- Carries a vacuum gripper on a robot's standard tool face, and comes off when the robot gets another tool.
- Tool face: ISO 9409-1-40-4-M6. That is 50 mm across, with four M6 threads on 40 mm, a 25 mm recess 4 mm deep, and a 6 mm dowel on the same circle that stands 6 mm out.
- Gripper: a flat aluminium plate, 260 x 146 x 5 mm, with a 20.3 mm hole in its middle. It lies flat on the adapter, so nothing but a centring boss may stand up.
- Gripper and carton weigh 9 kg and, held sideways, pull with 16 N m; allow twice that for starts and stops.
- Changed often by hire crews, so the threads must last.
- 200 a year.

A 5 mm plate held only on the standard's 40 mm circle would rock, so the adapter spreads the joint to a wider one. It is turned from C45, because steel threads outlast aluminium ones under crews that change tools often, and is plated.

- The disc is 74 mm across and 12 mm thick. Four M5 threads on 62 mm take the plate; 32 N m loads the outermost by about 32 / 0.062 = 520 N.
- Four M6 screws hold it to the tool face, in counterbores 7 mm deep. Their heads end 1 mm below the surface, and 5 mm of steel stays under them.
- The M5 threads stand at 45° to the M6 screws, which keeps metal between them.
- A 25 mm spigot, 3 mm long, centres it in the 4 mm recess. A 20 mm boss, also 3 mm, centres the plate.
- The dowel's hole is 6.1 mm, so the adapter lifts off by hand.

The model, in FreeCAD:

```python
"""Adapter."""

import math
import FreeCAD as App
import Part
from FreeCAD import Vector


def polar(radius, angle):
    return Vector(radius * math.cos(math.radians(angle)), radius * math.sin(math.radians(angle)), 0)


def bolt_circle(diameter, count, first=0.0):
    return [polar(diameter / 2, first + 360 * k / count) for k in range(count)]


def raised(places, height):
    return [place + Vector(0, 0, height) for place in places]


CLEARANCE = {3: 3.4, 4: 4.5, 5: 5.5, 6: 6.6, 8: 9, 10: 11, 12: 13.5, 16: 18}
COUNTERBORE = {4: 8, 5: 9, 6: 11, 12: 20}
PILOT_PLAY = 0.04
TOOL_PCD = 40
TOOL_RECESS = 25
TOOL_DOWEL = 6
TOOL_SPIGOT = 3
TOOL_THREADS, TOOL_PIN = bolt_circle(TOOL_PCD, 4, 45), Vector(TOOL_PCD / 2, 0, 0)
ADAPTER_D, ADAPTER_THICK, ADAPTER_SINK, ADAPTER_PILOT = 74, 12, 7, 20
ADAPTER_THREADS = bolt_circle(62, 4)


def turned(profile):
    """Revolves (diameter, height) corners about z."""
    points = [Vector(diameter / 2, 0, height) for diameter, height in profile]
    face = Part.Face(Part.makePolygon(points + points[:1]))
    return face.revolve(Vector(0, 0, 0), Vector(0, 0, 1), 360)


def drilled(places, diameter, depth):
    return [Part.makeCylinder(diameter / 2, depth, place - Vector(0, 0, depth)) for place in places]


def counterbored(places, size, sink, depth):
    return drilled(places, CLEARANCE[size], depth) + drilled(places, COUNTERBORE[size], sink)


ADAPTER_SECTION = [(0, -TOOL_SPIGOT), (TOOL_RECESS - 1, -TOOL_SPIGOT), (TOOL_RECESS - PILOT_PLAY, 0.5 - TOOL_SPIGOT), (TOOL_RECESS - PILOT_PLAY, 0), (ADAPTER_D - 2, 0), (ADAPTER_D, 1), (ADAPTER_D, ADAPTER_THICK),
                   (ADAPTER_PILOT, ADAPTER_THICK), (ADAPTER_PILOT, ADAPTER_THICK + TOOL_SPIGOT - 0.5), (ADAPTER_PILOT - 1, ADAPTER_THICK + TOOL_SPIGOT), (0, ADAPTER_THICK + TOOL_SPIGOT)]

adapter = turned(ADAPTER_SECTION)
holes = counterbored(raised(TOOL_THREADS, ADAPTER_THICK), 6, ADAPTER_SINK, ADAPTER_THICK)
holes += drilled(raised([TOOL_PIN], ADAPTER_THICK), TOOL_DOWEL + 0.1, ADAPTER_THICK)
holes += drilled(raised(ADAPTER_THREADS, ADAPTER_THICK), 5, ADAPTER_THICK)
for hole in holes:
    adapter = adapter.cut(hole)

result = adapter.removeSplitter()
Part.show(result)
```
